A latch lever straddles its base, and one pin has to join them for good and let the lever swing 138°. The lever's two walls are 1.2 mm thick and 24.2 mm apart over their outer faces, with 3.6 mm holes. Inside them, with a 0.3 mm gap each side, stand the base's 1.2 mm ears with 3.7 mm holes. A spring coil of 4.6 mm bore sits on the pin between the ears. The pin goes in from one side and must not squeeze the walls inward. A wire loop sweeps past about 3 mm outside each wall. The lever pulls on the pin with up to 630 N, shared by both sides. It works in rain and wet workshops. We need 200,000 a year.

Cold heading suits a small pin in this number, and stainless 304 wire needs no coat; I have it tumbled and passivated. The shank is 3.5 mm, which leaves 0.1 mm of play in the lever and 0.2 mm in the base. Wall and ear are 1.5 mm apart between their middles, so 630 N bends it to 315 × 1.5 / 4.21 = 112 MPa, about half of yield.

One end has a low round head, 5.8 mm wide and 1.6 mm high. The other is hollow, 2.2 mm in bore, and is rolled over to 5.2 mm at a set height, so that the lever stays free. Both ends stay inside the loop's 3 mm. The hollow reaches only 1 mm into the far wall, so the shank is solid where it crosses the gaps and the ears.

CAD program (FreeCAD, mm):

```python
"""Rivet. Semi-tubular, along z from the face under its head, with the tail rolled over."""

import math

import FreeCAD as App
import Part
from FreeCAD import Vector

LEVER_W = 24.2
RIVET_D = 3.5
HEAD_D, HEAD_H, HEAD_RIM = 5.8, 1.6, 0.4
HOLLOW_D, HOLLOW_DEPTH = 2.2, 1
CLINCH_D, CLINCH_H = 5, 1.2

# the domed head is a spherical cap, square to the axis at its crown
dome_h = HEAD_H - HEAD_RIM
dome_r = ((HEAD_D / 2) ** 2 + dome_h**2) / (2 * dome_h)
half_angle = math.atan2(dome_h, HEAD_D / 2)
dome_mid = Vector(dome_r * math.sin(half_angle), 0, -HEAD_H + dome_r * (1 - math.cos(half_angle)))

crown = Vector(0, 0, -HEAD_H)
rim = Vector(HEAD_D / 2, 0, -HEAD_RIM)
clinch_outer = Vector(CLINCH_D / 2, 0, LEVER_W)
clinch_top = Vector((CLINCH_D + HOLLOW_D) / 4, 0, LEVER_W + CLINCH_H)
clinch_inner = Vector(HOLLOW_D / 2, 0, LEVER_W)

dome = Part.Arc(crown, dome_mid, rim).toShape()
shank = Part.makePolygon([
    rim,
    Vector(HEAD_D / 2, 0, 0),
    Vector(RIVET_D / 2, 0, 0),
    Vector(RIVET_D / 2, 0, LEVER_W),
    clinch_outer,
])
clinch = Part.Arc(clinch_outer, clinch_top, clinch_inner).toShape()
hollow = Part.makePolygon([
    clinch_inner,
    Vector(HOLLOW_D / 2, 0, LEVER_W - HOLLOW_DEPTH),
    Vector(0, 0, LEVER_W - HOLLOW_DEPTH),
    crown,
])

profile = Part.Face(Part.Wire([dome, shank, clinch, hollow]))
rivet = profile.revolve(Vector(0, 0, 0), Vector(0, 0, 1), 360)

result = rivet
Part.show(result)
```
